A glazing robot's outer boom is a box sliding on a 60 x 100 tube, and this is its side wall, 160 a year. Distances run forward from the boom's pivot, heights from its axis. The box bends with up to 3.5 kNm.

Its top plate's upper face is at +80.2 and its belly's underside at -42.2. At the front, a 34 mm boss for the tilt pin sits at (935, -12). The tower on that pin leans back until its cylinder lies 31 mm from the pin's axis, at 41 degrees to the boom. At the rear, fixed cheeks in the same plane have a front edge from (110, +82) to (170, -64).

Round 40 mm guide pads sit at 204 and 258, height 17. Their cover plate, centred at (258, 17), has M6 screws at offsets (88, 25), (27, 39), (-65, 39), (-110, 25) and the four opposite, and an M4 at 312. A hose clamp takes an M6 at (742, -12).

The wall carries the boom's bending as a deep, thin web. In 6 mm S355 and 122 mm deep, two walls alone have a modulus of 30 cm³ and would see 117 MPa at 3.5 kNm. Top and belly bring that down further. The part is flat, so laser cutting gives outline, windows and tapping holes in one pass.

The rear edge slants by 22 degrees, parallel to the cheeks. It runs from 122 mm at the top to about 171 mm at the bottom, and so keeps some 10 mm clear of them over its whole height.

At the front, the top edge falls at 40 degrees into a 30.2 mm round about the tilt pin. That follows the line of the cylinder when the tower leans right back, and still leaves 13 mm of plate round the boss.

The guide pads lie in two 40 mm windows, so they can be changed from outside. The screws thread straight into the wall. Outer edges are rounded to 0.3 mm for hands.

The model, in build123d:

```python
"""Sleeve side. x runs to the rear from the boom's pivot, so distances forward of it are negative here; y is the height from the pivot's axis."""

import math
from build123d import *

EDGE_BREAK = 0.3  # the round on those cut edges of large pieces that a hand meets; small pieces are tumbled
BOOM_H = 100
BOOM_Z = 17
SLEEVE_T, TOP_T, SLEEVE_GAP, MOUTH_X, MOUTH_SLANT, KNEE_X, KNEE_R = 6, 10, 3.2, -122, 22, -872, 10
SLEEVE_TOP, SLEEVE_LOW = BOOM_Z + BOOM_H / 2 + SLEEVE_GAP + TOP_T, BOOM_Z - BOOM_H / 2 - SLEEVE_GAP - SLEEVE_T
MOUTH_LOW = MOUTH_X - (SLEEVE_TOP - SLEEVE_LOW) * math.tan(math.radians(MOUTH_SLANT))
TILT_PIN = (-935, -12)
TIP_R = TILT_PIN[1] - SLEEVE_LOW
NOSE_SLOPE = math.degrees(math.atan2(SLEEVE_TOP - TILT_PIN[1], KNEE_X - TILT_PIN[0]) - math.asin(TIP_R / math.dist(TILT_PIN, (KNEE_X, SLEEVE_TOP))))
SIDE_PAD_D, SIDE_PAD_X, PAD_SCREWS = 40, -258, (-54, 0, 54)
SIDE_PADS = [(SIDE_PAD_X + x, BOOM_Z) for x in PAD_SCREWS[1:]]  # the front screw goes into the sleeve
PLATE_SCREWS = [(way * x, way * z) for way in (1, -1) for x, z in ((-88, 25), (-27, 39), (65, 39), (110, 25))]
NOSE_BOSS_D = 34
HOSE_CLAMP_AT = (-742, -12)


def tan(degrees):
    return math.tan(math.radians(degrees))


def bore(d, *places):
    """Round holes in the sketch at hand."""
    with Locations(*places):
        Circle(d / 2, mode=Mode.SUBTRACT)


def around(*arcs):
    """A face bounded by arcs (x, y, radius) and their common tangents, anticlockwise. Radius 0 is a corner, a negative one a hollow."""
    lines = []
    for (x0, y0, r0), (x1, y1, r1) in zip(arcs, arcs[1:] + arcs[:1]):
        way = math.atan2(y1 - y0, x1 - x0) + math.asin((r0 - r1) / math.hypot(x1 - x0, y1 - y0))
        out = Vector(math.sin(way), -math.cos(way))
        lines.append(Edge.make_line(Vector(x0, y0) + out * r0, Vector(x1, y1) + out * r1))
    turns = [Edge.make_tangent_arc(a @ 1, a % 1, b @ 0) for a, b in zip(lines, lines[1:] + lines[:1]) if (a @ 1 - b @ 0).length > 1e-6]
    face = Face(Wire(lines + turns))
    return face if face.normal_at().Z > 0 else -face


def break_edges(builder, axis=Axis.Z):
    """Rounds off the edges of the two end faces along this axis, but for their bores."""
    faces = builder.faces().sort_by(axis)
    fillet([e for e in faces[0].edges() + faces[-1].edges() if not e.is_closed], EDGE_BREAK)


with BuildPart() as side:
    with BuildSketch():
        knee = KNEE_R + TOP_T
        add(around((MOUTH_LOW, SLEEVE_LOW, 0), (MOUTH_X, SLEEVE_TOP, 0), (KNEE_X + knee * tan(NOSE_SLOPE / 2), SLEEVE_TOP - knee, knee), (*TILT_PIN, TIP_R)))
        bore(NOSE_BOSS_D, TILT_PIN)
        bore(SIDE_PAD_D, *SIDE_PADS)
        bore(4, (SIDE_PAD_X + PAD_SCREWS[0], BOOM_Z))
        bore(6, *[(SIDE_PAD_X + x, BOOM_Z + z) for x, z in PLATE_SCREWS], HOSE_CLAMP_AT)
    extrude(amount=SLEEVE_T)
    break_edges(side)

result = side.part
```
